Cases of up to 20 kg ride along a roller conveyor at 0.4 m/s. At each side of its last section, 1800 mm long, they need a guide that leads in those arriving off line.

Positions in mm from the start of the section:

- Four brackets with 5.5 mm holes at 120, 645, 1155 and 1680. The holes lie 41 above the roller tops. The bracket's sheet is 3 thick, and its face is level with the conveyor's inner wall.
- Between the two walls there are 660 mm; cases are up to 600 wide.
- A sensor looks across under the guide, through a 10 mm window centred 13 above the rollers.
- The section before ends at 0. Cases may come from it about 20 mm off line.
- Someone may lean on the guide with 300 N anywhere.
- No screw may touch the cases.
- 200 a year, the same part for both sides.

A person leaning on it sets the section. Midway between brackets 525 mm apart, 300 N gives at most 39 N m, and flat bar of 38.1 × 6.35 mm then sees 154 MPa. At the end brackets, with 120 mm of overhang, it is about 162 MPa beside the screw hole. Both are below the 235 MPa of S235, so plain bar is enough.

The bar's lower edge runs 22 mm above the rollers, clear of the sensor's window. Two bars take 12.7 mm from the 660, which leaves 647 mm for the cases.

The first 90 mm is bent outward by 15°, round a 20 mm radius. That moves its tip back by 23.6 mm, more than a case is likely to be off line. The inner corner of its end starts 1.2 mm inside the section, so it does not touch the one before.

The four M5 holes are tapped in the bar itself. An 8 mm screw through the bracket ends inside the 6.35 mm, so the cases meet no screw, only the mouths of four small holes.

The model, in CadQuery:

```python
"""Guide rail."""

from math import cos, radians, sin, tan
import cadquery as cq

RIGHT = (1, 0, 0)

SECTIONS = (1425, 1800)
GUIDE_BOLTS = (-780, -255, 255, 780)
GUIDE, GUIDE_FLARE = (38.1, 6.35), (90, 15, 20)  # height and thickness; length, angle and bend radius of the lead-in at its entry
GUIDE_GAP = 2  # from the start of the section to the middle of the bar's end
GUIDE_THREAD = 5


def make_guide_rail():
    """Flat bar along z from the start of the section, whose entry is bent outward, to +y. Its height lies along x, with the screw holes at x = 0."""
    length, angle, radius = GUIDE_FLARE
    angle = radians(angle)
    entry = (length - GUIDE_GAP) * tan(angle)
    tangent = radius * tan(angle / 2)  # from the corner to either end of the bend

    path = (
        cq.Workplane("YZ")
        .moveTo(entry, GUIDE_GAP)
        .lineTo(tangent * sin(angle), length - tangent * cos(angle))
        .tangentArcPoint((0, length + tangent), relative=False)
        .lineTo(0, SECTIONS[1])
    )
    start = cq.Plane(origin=(0, entry, GUIDE_GAP), xDir=RIGHT, normal=(0, -sin(angle), cos(angle)))
    rail = cq.Workplane(start).rect(*GUIDE).sweep(path)

    holes = (
        cq.Workplane("XZ", origin=(0, 0, SECTIONS[1] / 2))
        .pushPoints([(0, z) for z in GUIDE_BOLTS])
        .circle(GUIDE_THREAD / 2)
        .extrude(GUIDE[1], both=True)
    )
    return rail.cut(holes)


result = make_guide_rail()
```
